The wheels of a robot mop sit on one axle in a round swivelling housing. You design its lower half. Origin: the axle's axis where it crosses the housing's upright axis; x runs along the axle.

- The upper half ends in a flat face at z = 0, 37 mm in radius.
- Two bronze bushes on the axle are held between the halves: 6 mm across, |x| 34.7 to 37.2, with 9 mm flanges outside that. Wheel hubs start at |x| = 38.8.
- A gear on the axle, 20.5 mm across, x from -12 to -4.
- Upper half's screw bosses: 5.8 mm across, at y = ±24, tips at z = -1.5, for 2.6 x 8 tapping screws with 4.9 mm heads.
- The floor is at z = -15, wet and gritty. Keep what clearance you can.
- The robot's weight goes into the upper half. Only axle and wheels hang on this part when the robot is lifted.
- No side cores in the mould.

The gear sets the depth. Its radius of 10.25 mm plus 0.45 mm of air puts the inner floor at z = -10.7. With a 1.6 mm ABS wall the sole is at -12.3, 2.7 mm above the ground. The lower edge slopes up all round, so that it rides over grit and joints.

The bushes lie in half-round seats open at the top, which a plain two-part mould can form. The seats are bored 5.96 mm for the 6 mm bushes, so closing the halves nips them and they cannot turn. Blocks 13 mm wide back the seats.

Two screw towers rise from the floor. Each has a socket 1.5 mm deep and 6.05 mm wide that fits over the upper half's boss and lines the halves up. Below a 1.6 mm web the tower is open for the screw's head, which ends up 7 mm inside the sole, away from the floor. That leaves 6.4 mm of the 8 mm screw in the boss.

The part in CadQuery (millimetres):

```python
"""Turret cover: the lower half of the swivelling housing, the turret.

Here the origin is on the floor, 15 mm straight below the brief's; the axes point the same way.
"""

import cadquery as cq
from math import radians, tan

THIN = 1.6
RIB_DRAFT = 0.6
CLEAR_D = 3
BOSS_D = 5.8
BUSH_D = 6
BUSH_LONG = 4
BUSH_FLANGE = (9, 1.5)
TYRE_D = 30
AXLE_Z = TYRE_D / 2
TURRET_R = 37
TURRET_SOLE = 2.7
SEAT_X = 37.2  # the axle bushes' flanges lie against this face
SEAT_THICK = BUSH_LONG - BUSH_FLANGE[1]
SEAT_WIDE = 13
TURRET_SCREWS = [(0, 24), (0, -24)]
TURRET_BOSS_Z = AXLE_Z - 1.5


def lean(height, angle):
    return abs(height) * tan(radians(angle))


def turned(*points):
    return cq.Workplane("XZ").polyline(points).close().revolve(360, (0, 0), (0, 1))


def drafted(length, width, end_z):
    """A rectangle at the axle's height, drawn down to end_z with draft."""
    down = cq.Plane(origin=(0, 0, AXLE_Z), xDir=(1, 0, 0), normal=(0, 0, -1))
    return cq.Workplane(down).rect(length, width).extrude(AXLE_Z - end_z, taper=RIB_DRAFT)


def stud(d, tip_z, root_z, angle=RIB_DRAFT):
    """A round boss or core pin, d across at its tip."""
    return turned((0, tip_z), (d / 2, tip_z), (d / 2 + lean(root_z - tip_z, angle), root_z), (0, root_z))


def axle_seat(x):
    """The two halves of the turret clamp the axle's bushes here."""
    return (
        cq.Workplane("YZ", origin=(x, 0, AXLE_Z))
        .circle(BUSH_D / 2 - 0.02)
        .extrude(SEAT_THICK, both=True)
    )


def seat_pads(end_z):
    return drafted(2 * SEAT_X, SEAT_WIDE, end_z)


def between_seats(end_z):
    return drafted(2 * (SEAT_X - SEAT_THICK), 2 * SEAT_X, end_z)


floor = TURRET_SOLE + THIN
cavity = turned(
    (0, floor),
    (TURRET_R - 4.2, floor),
    (TURRET_R - THIN - 0.15, TURRET_SOLE + 4.2),
    (TURRET_R - THIN, AXLE_Z),
    (0, AXLE_Z),
).intersect(between_seats(floor))

cover = (
    turned(
        (0, TURRET_SOLE),
        (TURRET_R - 3.5, TURRET_SOLE),
        (TURRET_R - 0.15, TURRET_SOLE + 3.5),
        (TURRET_R, AXLE_Z),
        (0, AXLE_Z),
    )
    .union(seat_pads(AXLE_Z - 7))
    .cut(cavity)
    .cut(axle_seat(SEAT_X - 1))
    .cut(axle_seat(1 - SEAT_X))
)

for x, y in TURRET_SCREWS:
    at = (x, y, 0)
    cover = (
        cover.union(stud(8.8, AXLE_Z, floor).translate(at))
        .cut(stud(BOSS_D + 0.25, TURRET_BOSS_Z, AXLE_Z).translate(at))
        .cut(stud(5.6, TURRET_BOSS_Z - THIN, TURRET_SOLE).translate(at))
        .cut(stud(CLEAR_D, TURRET_BOSS_Z - THIN, TURRET_BOSS_Z, 0).translate(at))
    )

result = cover
```
